- Closes the underside of a bench mixer's moulded ABS shell, 530 x 150 mm, and carries the feet.
- Datum: bench z = 0, middle of the shell x = y = 0.
- Shell's rim: a recess of 527 x 147 with bowed ends, from z = 21 to 23.
- Shell's bosses: faces at z = 23, at x = -175, -40 and 95, y = ±50, for 3.5 x 13 thread-forming screws.
- Beyond x = 95 the shell rises into a tall hollow tower and has no boss. Its end wall has a window 14 wide, from z = 40 to 45.5; the inner face there is at x = 260.5.
- Four bought rubber feet, 28 across and 12 high, with M6 studs 14 long; users turn them to level the unit.
- Carries 3 kg. Spills may run into the tower and must get out.
- The two long mouldings won't shrink alike.
- 3,000 a year, no slide in the mould.

A shallow ABS tray, injection moulded with 2.5 mm walls, is stiff enough once ribbed. The ribs are 1.4 mm thick at the top and 1.6 mm at the floor, 65% of the wall. That is a little over the usual 60%, so faint sink marks may show on the underside.

Unlike shrinkage decides the fit. The tray has about 1 mm of play at each end of the rim. Only the two screws at x = 95 have round holes; the other four lie in slots with 0.6 mm of float each way. Wells sink the heads and leave 2.5 mm under them, so 10.5 mm of screw reaches the boss.

At the tower a hook 2 mm thick snaps 0.8 mm into the window. The notch under its barb is open through the floor, and its flanks lean 4° so that the mould's halves shut on each other without a slide.

The feet stand near the corners, at x = ±212, y = ±50, with 8 mm holes for melted-in M6 inserts. Six 6 mm holes drain the tower. Two lie in its middle, at x = 175 and 240. The ribs at y = ±50 shut off two more bays on either side, which without a hole would hold a spill up to 6.5 mm deep, so each of these four has its own, at x = 175, y = ±60 and at x = 230, y = ±55, clear of the feet. Surface tension sets the size: it can hold about 9 mm of water over a 3 mm hole, which would leave some 6 mm standing on the 2.5 mm floor. A 6 mm hole holds back only about 3 mm, hardly more than the floor is thick.

The model, in CadQuery:

```python
"""Base."""

import math
import cadquery as cq

LENGTH, DEPTH = 530, 150
RIM_Z = 21
END_R = 150
CORNER_R = 58
DRAFT = 4.5
LEAST_DRAFT = 0.6  # on the hook's arm
WALL = 3
REBATE_H = 2
JOINT_Z = RIM_Z + REBATE_H
SCREW_XS, SCREW_Y = (-175, -40, 95), 50
SCREWS = [(x, y) for x in SCREW_XS for y in (-SCREW_Y, SCREW_Y)]
RIB = 1.4
CATCH_Z = 40
BASE_Z, BASE_WALL, BASE_INSET, BASE_DRAFT, BASE_R = 12, 2.5, 1.8, 10, 6
FOOT_X = 212
FOOT_Y = 50
FEET = [(x, y) for x in (-FOOT_X, FOOT_X) for y in (-FOOT_Y, FOOT_Y)]
INSERT_D = 8
INSERT_BOSS = 15
END_GAP, SCREW_FLOAT = 0.7, 0.6  # more play lengthwise, where base and housing shrink unlike
HOOK_W, HOOK_T, HOOK_H, HOOK_GAP, BARB = 12, 2, 4, 0.6, 0.8  # holds the base under the tower
SHUT_OFF = 4  # lean of the hook's flanks, where the mould's halves shut on each other
DRAIN_D, DRAINS = 6, [(175, 0), (240, 0), (175, -60), (175, 60), (230, -55), (230, 55)]  # one in each bay under the tower


def tan(degrees):
    return math.tan(math.radians(degrees))


HOOK_X = LENGTH / 2 - WALL - (CATCH_Z - RIM_Z) * tan(DRAFT) - HOOK_GAP  # the outer face of the hook's arm


def footprint(workplane, inset, length=LENGTH):
    """Straight sides, bowed ends and round corners."""
    # centre of the corner's arc, which touches the side and the bowed end
    dy = DEPTH / 2 - CORNER_R
    dx = math.sqrt((END_R - CORNER_R) ** 2 - dy**2)
    side_x, side_y = length / 2 - END_R + dx, DEPTH / 2 - inset
    reach = (CORNER_R - inset) / (END_R - CORNER_R)
    end_x, end_y = side_x + reach * dx, dy + reach * dy
    return (
        workplane.moveTo(-side_x, side_y)
        .lineTo(side_x, side_y)
        .tangentArcPoint((end_x, end_y), relative=False)
        .tangentArcPoint((end_x, -end_y), relative=False)
        .tangentArcPoint((side_x, -side_y), relative=False)
        .lineTo(-side_x, -side_y)
        .tangentArcPoint((-end_x, -end_y), relative=False)
        .tangentArcPoint((-end_x, end_y), relative=False)
        .tangentArcPoint((-side_x, side_y), relative=False)
        .close()
    )


def tray_form(inset):
    high = JOINT_Z - BASE_Z - inset
    length = LENGTH - 2 * END_GAP
    top = footprint(cq.Workplane(origin=(0, 0, JOINT_Z)), BASE_INSET + inset, length)
    both = footprint(top.workplane(offset=-high), BASE_INSET + inset + high * tan(BASE_DRAFT), length)
    return both.loft().faces("<Z").edges().fillet(BASE_R - inset)


def hook_form(x, thick, bottom, top):
    """The hook and the notch under its barb narrow upward between the same two flanks"""

    def inner(z):
        return x + (z - CATCH_Z) * tan(LEAST_DRAFT), z

    def outer(z):
        return x + thick - (z - CATCH_Z) * tan(SHUT_OFF), z

    def flank(z):
        return HOOK_W / 2 - (z - JOINT_Z) * tan(SHUT_OFF)

    flanks = (
        cq.Workplane("YZ")
        .polyline([(-flank(bottom), bottom), (flank(bottom), bottom), (flank(top), top), (-flank(top), top)])
        .close()
        .extrude(LENGTH)
    )
    return (
        cq.Workplane("XZ")
        .polyline([inner(bottom), outer(bottom), outer(top), inner(top)])
        .close()
        .extrude(HOOK_W, both=True)
        .intersect(flanks)
    )


def hook_notch():
    """The room under the hook's barb, open to the outside"""
    return hook_form(HOOK_X, 10, BASE_Z, CATCH_Z + 0.1)


def cones(places, bottom_r, top_r, high):
    cone = cq.Solid.makeCone(bottom_r, top_r, high)
    return cq.Workplane(origin=(0, 0, BASE_Z)).pushPoints(places).eachpoint(lambda loc: cone.moved(loc))


def base_outside():
    high = JOINT_Z - BASE_Z
    hook = hook_form(HOOK_X - HOOK_T, HOOK_T + HOOK_GAP + BARB, JOINT_Z, CATCH_Z + HOOK_H)
    ramp = (  # the ramp on the hook's barb
        cq.Workplane("XZ", origin=(HOOK_X, 0, CATCH_Z + HOOK_H))
        .polyline([(-0.3, 0), (2, -HOOK_H), (2, 0)])
        .close()
        .extrude(HOOK_W, both=True)
    )
    wells = cones(SCREWS, 4.4, 4.2, high - BASE_WALL)  # wells for the screw heads
    holes = (  # the pair of screws nearest the hook locates the base, the others lie in slots
        cq.Workplane(origin=(0, 0, BASE_Z))
        .pushPoints(SCREWS[-2:])
        .circle(1.95)
        .pushPoints(SCREWS[:-2])
        .slot2D(2 * SCREW_FLOAT + 3.9, 3.9)
        .pushPoints(FEET)
        .circle(INSERT_D / 2)
        .pushPoints(DRAINS)
        .circle(DRAIN_D / 2)
        .extrude(high)
    )
    return tray_form(0).union(hook).cut(ramp).cut(hook_notch()).cut(wells).cut(holes)


def base_room():
    """The hollow of the base, less its bosses and ribs"""
    room = tray_form(BASE_WALL)
    for places, r in ((SCREWS, 6.4), (FEET, INSERT_BOSS / 2)):
        room = room.cut(cones(places, r + 0.3, r, JOINT_Z - BASE_Z))
    ribs = [(x, 0) for x in (-FOOT_X, *SCREW_XS, FOOT_X)], [(0, -FOOT_Y), (0, FOOT_Y)]
    for places, size, z in (
        (ribs[0], (RIB, DEPTH), RIM_Z),
        (ribs[1], (LENGTH, RIB), RIM_Z),
        ([(HOOK_X, 0)], (2 * HOOK_T + 1, HOOK_W + 2 * BASE_WALL), JOINT_Z),
    ):
        spread = 2 * (z - BASE_Z) * tan(1)  # size is that of the top
        room = room.cut(
            cq.Workplane(origin=(0, 0, BASE_Z))
            .pushPoints(places)
            .rect(size[0] + spread, size[1] + spread)
            .extrude(z - BASE_Z, taper=1)
        )
    return room


result = base_outside().cut(base_room())
```
